Needed: 1,200 rear covers a year for a flat 10 bar air cylinder. Heights run outward from the face on the tube.

- Tube: 210 bore, 222 outside, 2 mm lead-ins, O-ring 205 x 2.
- On a 245 mm circle, M14 bolts at ±45.5° and ±134.5°, M12 at ±58.5°, ±121.5°, 0° and 170°, pressing with 157 kN. M8 screws on 248 mm at ±25.5° and ±154.5°, each through a 20 mm post under the plate.
- A 50 mm tail slides through: O-ring 49.5 x 3, strip 4 x 1.55, wiper 50 x 58 x 4 with a 1.5 mm lip.
- A stop ring lands at height 12, recessed 2 mm inside 56 mm.
- The piston's hub, 142 mm across, rests at −6; its disc lies 0.5 mm lower.
- G3/8 ports on a 170 mm circle, at 135° (return) and −45°, each passing a 6 mm bore's area.
- Under the return port, a 17.98 mm pipe ends at −1 with 0.5 mm end play; its seal is 19 mm across.
- Switch bracket: M5 at x ±15, y 103.
- Room: 310 mm, 255 mm along y.

With 157 kN on its rim this plate works near its limit, so it is C45 and not aluminium. A sawn round is turned in two chuckings, then drilled, milled and blackened.

A 6 mm spigot centres the tube and stops the piston's hub. It also thickens the plate to 18 mm where the ports are, enough for 12.5 mm of full G3/8 thread.

With the piston home, air has only a 0.5 mm gap to enter by. A plain 15 mm hole would open 24 mm² there, under the 28 mm² of a 6 mm bore. A pocket 24 mm across and 2 mm deep opens 38 mm².

The pipe's seat is 18.2 mm, with a lead-in that opens to 19.6 mm so that the 19 mm seal enters uncut. It ends in a shoulder at −0.5, which gives the end play.

Tail seal, guide strip and wiper share the bore. The wiper's lip stands 0.3 mm proud, inside the stop ring's recess.

CAD program (CadQuery, mm):

```python
"""Rear plate."""

from math import cos, radians, sin, sqrt, tan
import cadquery as cq

BORE = 210
EDGE, BREAK = 0.5, 0.3  # chamfers on outside edges and on narrow lands


def polar(circle, *angles):
    return [(circle / 2 * cos(radians(a)), circle / 2 * sin(radians(a))) for a in angles]


def corners(circle, angle):
    return polar(circle, angle, 180 - angle, 180 + angle, -angle)


def gland(d, seal_z, band_z, wiper_z):
    """The grooves round a rod: what each takes, and its diameter, lower flank and width."""
    return {"seal": (d + 2 * SEAL_DEPTH, seal_z, SEAL_W), "guide band": (d + 2 * BAND_T, band_z, BAND_W + BAND_PLAY),
            "wiper": (d + 2 * WIPER_DEPTH, wiper_z, WIPER_W)}


PLATE_D = 274
PLATE_FLATS = 230
PLATE_T = 12
MOUNT_CIRCLE = 245
MOUNT_HOLES = {15.5: corners(MOUNT_CIRCLE, 45.5), 14: corners(MOUNT_CIRCLE, 58.5) + polar(MOUNT_CIRCLE, 0, 170)}
POSTS = corners(248, 25.5)
SPIGOT_D, SPIGOT_H = BORE - 0.05, 6  # centres the tube
SPIGOT_LAND, SPIGOT_GROOVE_D, SPIGOT_GROOVE_W = 2.4, 206.8, 2.5  # the tube seal lies past the tube's lead-in
BORE_PLAY = 0.5  # the tail runs on the guide band, clear of the steel
SEAL_DEPTH, SEAL_W = 2.6, 3.8  # groove of the tail seal
BAND_T, BAND_W, BAND_PLAY = 1.55, 4, 0.25  # guide strip 4 x 1.55
WIPER_DEPTH = 4
WIPER_W = 4
MOUTH_PLAY = 5  # round the wiper's lip
WELL_D = 24  # of the pocket that lets the air in beside the piston
TAIL_SEAL_Z, TAIL_BAND_Z, TAIL_WIPER_Z = -3.7, 1.3, 6.8
PORT_D = 16.66
PORT_DEPTH = 12.5
PORT_BORE = 15
PORT_TAP = 16  # the tap's lead goes past the full thread
RETURN_PORT, UNCLAMP_PORT = polar(170, 135, -45)
POCKET_DEPTH = 2  # under the unclamp port: with the piston home, 38 mm2 stay open round its rim
SEAT_D, SEAT_Z = 18.2, PLATE_T - PORT_DEPTH  # takes the pipe, under the return port only, so the plate fits one way
SEAT_LEAD, SEAT_ANGLE = 1.2, 30  # lead-in for the port seal
SEAT_MOUTH = SEAT_D + 2 * SEAT_LEAD * tan(radians(SEAT_ANGLE))
SWITCH_HOLES = [(-15, 103), (15, 103)]  # for the machine's switch bracket
SWITCH_TAP = (5, 4.2, 8, 9.5)  # thread, drill, tap depth, drill depth
SCREW_HOLE = 9
TAIL_D = 50
TAIL_GROOVES = gland(TAIL_D, TAIL_SEAL_Z, TAIL_BAND_Z, TAIL_WIPER_Z)


def ring(inner, outer, z, height):
    """A plain ring; taken away, it leaves a groove."""
    return cq.Workplane("XY", origin=(0, 0, z)).circle(outer / 2).circle(inner / 2).extrude(height)


def turned(*points):
    """A body of revolution from (diameter, z) points."""
    return cq.Workplane("XZ").polyline([(d / 2, z) for d, z in points]).close().revolve(360, (0, 0, 0), (0, 1, 0))


def point_length(d, angle=140):
    return d / 2 / tan(radians(angle / 2))


def tapped_hole(thread, drill, thread_depth, depth, point=140):
    """The room of a blind tapped hole, from z = 0 down."""
    return turned((0, 0), (thread, 0), (thread, -thread_depth), (drill, -thread_depth), (drill, -depth), (0, -depth - point_length(drill, point)))


def rims(body, d, z):
    """The circular edges of diameter d at height z."""
    return body.edges("%CIRCLE").filter(lambda e: abs(2 * e.radius() - d) < 0.01 and abs(e.Center().z - z) < 0.01)


def plate_blank(post_hole):
    """Outline and through holes."""
    r, y = PLATE_D / 2, PLATE_FLATS / 2
    x = sqrt(r**2 - y**2)
    outline = (
        cq.Workplane("XY")
        .moveTo(-x, -y)
        .lineTo(x, -y)
        .threePointArc((r, 0), (x, y))
        .lineTo(-x, y)
        .threePointArc((-r, 0), (-x, -y))
        .close()
    )
    for d, places in {**MOUNT_HOLES, post_hole: POSTS}.items():
        outline = outline.pushPoints(places).circle(d / 2)
    return outline.extrude(PLATE_T).faces("|Z").edges().chamfer(EDGE)


def spigot():
    """The pilot for the tube with its seal groove, from z = 0 up."""
    return (
        cq.Workplane("XY")
        .circle(SPIGOT_D / 2)
        .extrude(SPIGOT_H)
        .faces(">Z")
        .edges()
        .chamfer(BREAK)
        .cut(ring(SPIGOT_GROOVE_D, BORE, SPIGOT_LAND, SPIGOT_GROOVE_W))
    )


bore, mouth = TAIL_D + BORE_PLAY, TAIL_D + MOUTH_PLAY
plate = (
    plate_blank(SCREW_HOLE)
    .union(spigot().rotate((0, 0, 0), (1, 0, 0), 180))
    .faces(">Z")
    .workplane(origin=(0, 0, PLATE_T))
    .cboreHole(bore, mouth, PLATE_T - TAIL_WIPER_Z)
)
for groove in TAIL_GROOVES.values():
    plate = plate.cut(ring(TAIL_D, *groove))
plate = (
    plate.faces(">Z")
    .workplane(origin=(0, 0, PLATE_T))
    .pushPoints([RETURN_PORT, UNCLAMP_PORT])
    .cboreHole(PORT_BORE, PORT_D, PORT_TAP)
)
plate = rims(plate, bore, -SPIGOT_H).chamfer(EDGE)
plate = rims(plate, PORT_D, PLATE_T).chamfer(EDGE)
plate = rims(plate, mouth, PLATE_T).chamfer(BREAK)
plate = plate.cut(cq.Workplane("XY", origin=(*UNCLAMP_PORT, -SPIGOT_H)).circle(WELL_D / 2).extrude(POCKET_DEPTH))
seat = turned((0, -SPIGOT_H), (SEAT_MOUTH, -SPIGOT_H), (SEAT_D, SEAT_LEAD - SPIGOT_H), (SEAT_D, SEAT_Z), (0, SEAT_Z))
plate = plate.cut(seat.translate((*RETURN_PORT, 0)))
for x, y in SWITCH_HOLES:
    plate = plate.cut(tapped_hole(*SWITCH_TAP).translate((x, y, PLATE_T)))

result = plate
```
